A hole through the side of a bearing ring lets in its rollers, and this piece closes it, keeps grease in, and must come out again when pushed from the ring's bore. Measured outward from the ring's 86 mm bore, the hole is 9 mm wide for 6 mm and 11 mm wide from there to the ring's outside at 12 mm, which slides into a housing; a 3 mm pin, parallel to the ring's axis, crosses it at 8 mm. Rollers of 6 mm cross its inner end in a 90 degree V track on an 85 mm circle, ground with a 50 mm wheel, and should pass it without load so that the pin stays tight; 1,500 are needed a year.

The rollers still brush the edges of this piece, so it is 100Cr6, turned, hardened through and ground. Both diameters have 0.005 mm of play, and the step at 6 mm sets the depth.

The track is plunged with the 50 mm wheel, whose curve is tighter than the ring's. It comes out practically flush at the sides and 0.2 mm deeper in the middle, so the rollers pass unloaded.

At 11.7 mm long, the plug ends 0.3 mm below the ring's outside in the middle. Its end is flat and the ring is round, so at the rim only 0.05 mm is left. That clears the housing, but the 5.7 mm from the step to the end may only come out shorter, and the seated plug must be checked against the ring's outside. A 7.5 x 1 mm O-ring sits in a groove on the narrow part. It passes the pin hole in the wider bore, where it has room. Two 2 mm holes, 6 mm apart, take a peg key that lines up the cross hole for the pin.

The model, in build123d:

```python
"""Loading plug."""

from math import radians, sqrt, tan
from build123d import *

EDGE = 0.5  # taken off the bore's diameter, so that the track's cut starts clear of the plug's end
BREAK = 0.3  # chamfer on the plug's edges
DRILL_POINT = 140
MOUNT_CIRCLE = 102
DOWEL_D = 3
PLUG_ORING, PLUG_GROOVE_W = (7.5, 1), 1.3
ROLLER_CIRCLE = 85
ROLLER_D = 6
RING_BORE = 86
TRACK_HALF = ROLLER_D / sqrt(2)  # half the diagonal of the square that the two V tracks enclose
TRACK_RELIEF_W = 1  # half-round relief and grease way at the foot of each V
PLUG_D = 9
PLUG_HEAD_D = 11
PLUG_SHOULDER_X = 6
PLUG_L = 11.7
PLUG_PLAY = 0.005
PLUG_GROOVE_X = 4.95
WHEEL_D, PLUG_RELIEF = 50, 0.2
WHEEL_X = (ROLLER_CIRCLE - RING_BORE - WHEEL_D) / 2 + TRACK_HALF + PLUG_RELIEF
PEG_D, PEG_DEPTH, PEG_SPAN = 2, 2, 6  # a two-peg key holds and turns the plug; it is pushed out from the ring's bore


def chamfered(corners):
    """Points (diameter, z) of a closed half section; a corner's third number is its chamfer."""
    points = []
    for before, (d, z, *size), after in zip(corners[-1:] + corners, corners, corners[1:] + corners[:1]):
        if not size:
            points.append((d, z))
            continue
        for other in (before, after):
            way = Vector((other[0] - d) / 2, other[1] - z).normalized() * size[0]
            points.append((d + 2 * way.X, z + way.Y))
    return points


def half_section(corners):
    """The sketch that a turned piece is revolved from; a negative chamfer is a radius."""
    with BuildSketch(Plane.XZ) as section:
        with BuildLine():
            Polyline([(d / 2, z) for d, z in chamfered([c[:2] if c[2:] < (0,) else c for c in corners])], close=True)
        make_face()
        for d, z, size in (c for c in corners if len(c) > 2 and c[2] < 0):
            fillet(section.vertices().sort_by_distance((d / 2, z, 0))[0], -size)
    return section.sketch


def drilled(d, depth):
    """Corners at the foot of a hole drilled down from z = 0."""
    return [(d, -depth), (0, -depth - d / 2 / tan(radians(DRILL_POINT / 2)))]


def blind_hole(size, length, drill=None):
    """The room that a blind hole takes below z = 0: plain, or tapped or reamed in a deeper drilling."""
    foot = drilled(*drill(size, length)) if drill else drilled(size, length)
    step = [(size, -length), (foot[0][0], -length)] if drill else []
    with BuildPart() as hole:
        revolve(half_section([(0, 0), (size, 0), *step, *foot]), Axis.Z)
    return hole.part


def track(land_d, z):
    """Points (radius, z) of a 90 degree V track in the land of that diameter: mouth, foot, floor of the relief, foot, mouth."""
    way = 1 if land_d > ROLLER_CIRCLE else -1
    floor, relief = ROLLER_CIRCLE / 2 + way * TRACK_HALF, TRACK_RELIEF_W / 2
    foot, mouth = floor - way * relief, abs(floor - land_d / 2)
    return [(land_d / 2, z - mouth), (foot, z - relief), (floor, z), (foot, z + relief), (land_d / 2, z + mouth)]


def track_section(land_d, z):
    near_mouth, near_foot, floor, far_foot, far_mouth = track(land_d, z)
    with BuildSketch(Plane.XZ) as section:
        with BuildLine():
            Polyline(far_foot, far_mouth, near_mouth, near_foot)
            ThreePointArc(near_foot, floor, far_foot)
        make_face()
    return section.sketch


# Lies along x from the ring's bore; its inner end carries its share of the track
nose, head = PLUG_D - PLUG_PLAY, PLUG_HEAD_D - PLUG_PLAY
near, far = PLUG_GROOVE_X - PLUG_GROOVE_W / 2, PLUG_GROOVE_X + PLUG_GROOVE_W / 2
with BuildPart() as plug:
    revolve(Rot(Y=90) * half_section([
        (0, 0), (nose, 0, BREAK), (nose, near), (PLUG_ORING[0], near), (PLUG_ORING[0], far), (nose, far),
        (nose, PLUG_SHOULDER_X), (head, PLUG_SHOULDER_X, BREAK), (head, PLUG_L, BREAK), (0, PLUG_L)]), Axis.X)
    revolve(Pos(X=PLUG_RELIEF - RING_BORE / 2) * track_section(RING_BORE - EDGE, 0), Axis(Pos(X=WHEEL_X)), mode=Mode.SUBTRACT)
    with Locations(((MOUNT_CIRCLE - RING_BORE) / 2, 0)):
        Hole(DOWEL_D / 2)
    with Locations([(PLUG_L, side * PEG_SPAN / 2) for side in (-1, 1)]):
        add(blind_hole(PEG_D, PEG_DEPTH), rotation=(0, 90, 0), mode=Mode.SUBTRACT)

result = plug.part
```
